- One of four arms that carry a blower's motor over its air inlet and stand on rubber mounts.
- Datum: the motor's upright axis, and the top face of the rubber mount.
- Motor: 143 mm across; its underside, at z 6, is flat out to 66.5 mm radius.
- A steel band clamps the motor. Its outside is at 73.5 mm radius, from z 35 to 75, and the arm is joined to it.
- Rubber mount: 30 mm across, with 6 mm of rubber of 70 Shore A, 232 mm from the axis, with an M6 stud upward and a nut.
- Below lies the inlet ring, 334 mm across, with its top at z -8.5. 0.233 m³/s flows inward over it, and the arm should hinder that little.
- Load: 6.45 kg of motor, band and wheel on four arms is 16 N each; torque 2.4 N m in all. At 1250 rpm the arm must be far stiffer than the rubber.
- 1200 a year.

Stiffness under the weight and free air lead to the same shape: a 2 mm steel web standing upright and pointing at the axis. It is deep in the direction of the weight, yet by itself shows the incoming air only its 2 mm edge. It tapers from z 72 at the band to z 30 at the foot. Its underside is arched at z 12, which leaves 20 mm over the inlet ring.

The web is welded to the band over 37 mm. Below that, a ledge reaches 10 mm under the motor's flat underside. The motor stands on it, so the band needn't hold the weight by friction.

The foot, 30 x 31 mm, is folded to one side and covers the mount. Its 6.6 mm hole lies 15 mm from the web's middle, so a socket fits on the nut. The fold there carries 16 x 15/(30 x 2²/6) = 12 MPa.

The torque pushes sideways, where the web is thin, with 2.4/(4 x 0.232) = 2.6 N at each mount. Over 158 mm from band to mount, at a mean depth of 50 mm, the web alone has a stiffness of 3 x 210,000 x (50 x 2³/12)/158³ = 5 N/mm. The rubber has 1.7 x 707/6 = 200 N/mm in shear, so sideways the web alone is 40 times softer than the rubber and misses the brief. A channel of 2 mm steel therefore makes it a box, 25 mm wide and 35 mm deep. That has 3 x 210,000 x (35 x 25³ - 31 x 21³)/12/158³ = 3500 N/mm, 17 times the rubber's.

The channel lies on the nut's side and ends where the foot begins, 15 mm from the nut's middle, so the socket still fits. Its floor falls from the band's lower edge, passes 20 mm over the rim of the inlet ring and runs into the foot. The box stands more in the way of the air than a web: four show it 4 x 25 x 35 = 3500 mm². Round the ring, up to the top of the arms, the air has 1049 x 80 = 84,000 mm², so they take 4%.

Rubber and arm together give 189 N/mm at each mount. With about 0.043 kg m² in its body and arms, the motor twists at √(4 x 189,000 x 0.232²/0.043)/2π = 155 Hz, far over the 21 Hz of 1250 rpm.

S235 is laser-cut, folded and welded, then zinc plated together with the band. The channel is welded to web, band and foot. An 8 mm hole in its roof and one in its floor, close to the band, let the plating bath through the box.

The model, in FreeCAD:

```python
"""Motor arm. Welded to the band; the motor stands on its ledge."""

import math
import FreeCAD as App
import Part
from FreeCAD import Vector

STRAP = 2.0  # thickness of the arm and the band
CLEAR_6 = 6.6
DECK_Z = 300
MOTOR_D = 143
MOTOR_Z = 316
BAND_Z = 345
BAND_HEIGHT = 40
ISOLATOR_HEIGHT = 10
ISOLATOR_OFFSET, ISOLATOR_ASIDE = 164, 15  # half the side of the square that the four mounts form; from the middle of the web to the mount
ISOLATOR_AT = (math.sqrt(2 * ISOLATOR_OFFSET ** 2 - ISOLATOR_ASIDE ** 2), ISOLATOR_ASIDE)  # along and across an arm
ARM_Z = DECK_Z + ISOLATOR_HEIGHT
ARM_FOOT, ARM_DEPTH, ARM_ARCH = (30, 31), 30, 12  # length and width of its foot; its height there; the air under it
MOTOR_LEDGE_R = 56  # the reach of the arms under the motor
BOX_WIDTH, BOX_DEPTH = 25, 35  # of the box that a channel makes of the web, against the motor's torque
VENT = 8  # lets the plating bath through the box
Y = Vector(0, 1, 0)
Z = Vector(0, 0, 1)


def pair(offset, middle=0):
    return (middle - offset, middle + offset)


def holes(places, d, reach=6):
    return [Part.makeCylinder(d / 2, 2 * reach, Vector(x, y, -reach)) for x, y in places]


def flange(start, end, back, rise, length, t):
    """A square fold. Its outside corner runs from start to end; the sheet lies toward back and the flange stands toward rise."""
    run, r = (end - start).Length, 2 * t
    along = (end - start) * (1 / run)

    def face(*corners):
        points = [start + along * s + back * u + rise * v for s, u, v in corners]
        return Part.Face(Part.makePolygon(points + points[:1]))

    bend = face((0, r, 0), (run, r, 0), (run, r, t), (0, r, t)).revolve(start + (back + rise) * r, rise.cross(back), 90)
    leaf = face((0, 0, r), (run, 0, r), (run, 0, length), (0, 0, length)).extrude(back * t)
    return bend.fuse(leaf)


def bar(corner, width, depth, run, radius):
    """An upright section that stands at corner, drawn out along run; its edges away from the web are rounded."""
    points = [corner, corner + Y * width, corner + Y * width + Z * depth, corner + Z * depth]
    body = Part.Face(Part.makePolygon(points + points[:1])).extrude(run)
    return body.makeFillet(radius, [edge for edge in body.Edges if edge.BoundBox.XLength > 1 and edge.BoundBox.YMin > STRAP])


root, top, ledge = MOTOR_D / 2 + STRAP, BAND_Z + BAND_HEIGHT - ARM_Z - 3, MOTOR_Z - ARM_Z
heel, toe = pair(ARM_FOOT[0] / 2, ISOLATOR_AT[0])
climb = Vector(root - heel, 0, BAND_Z - ARM_Z)  # of the box, from the foot to the band's lower edge
knee = heel + climb.x * ARM_ARCH / climb.z  # outside the inlet ring; from here the web's underside falls with the box
outline = [(root, ledge), (MOTOR_LEDGE_R, ledge), (MOTOR_LEDGE_R, ledge - 6), (root + 8, ledge - 10), (root + ARM_DEPTH, ARM_ARCH),
           (knee, ARM_ARCH), (heel, 0), (heel, 2 * STRAP), (toe, 2 * STRAP), (toe, ARM_DEPTH), (root + 12, top), (root, top)]
points = [Vector(x, -STRAP / 2, z) for x, z in outline]
arm = Part.Face(Part.makePolygon(points + points[:1])).extrude(Y * STRAP)
arm = arm.fuse(flange(Vector(heel, -STRAP / 2, 0), Vector(toe, -STRAP / 2, 0), Z, Y, ARM_FOOT[1], STRAP))
wall = STRAP * climb.Length / (heel - root)  # upright thickness of the channel's sloping roof and floor
run = climb * 1.1  # on into the band, which trims it
channel = bar(Vector(heel, STRAP / 2, 0), BOX_WIDTH - STRAP, BOX_DEPTH, run, 2 * STRAP)
channel = channel.cut(bar(Vector(heel, STRAP / 2, wall), BOX_WIDTH - 2 * STRAP, BOX_DEPTH - 2 * wall, run, STRAP))
arm = arm.fuse(channel.cut(Part.makeCylinder(root, 2 * top)))
arm = arm.cut(holes([ISOLATOR_AT], CLEAR_6) + holes([(root + 12, BOX_WIDTH / 2)], VENT, top)).removeSplitter()

result = arm
Part.show(result)
```
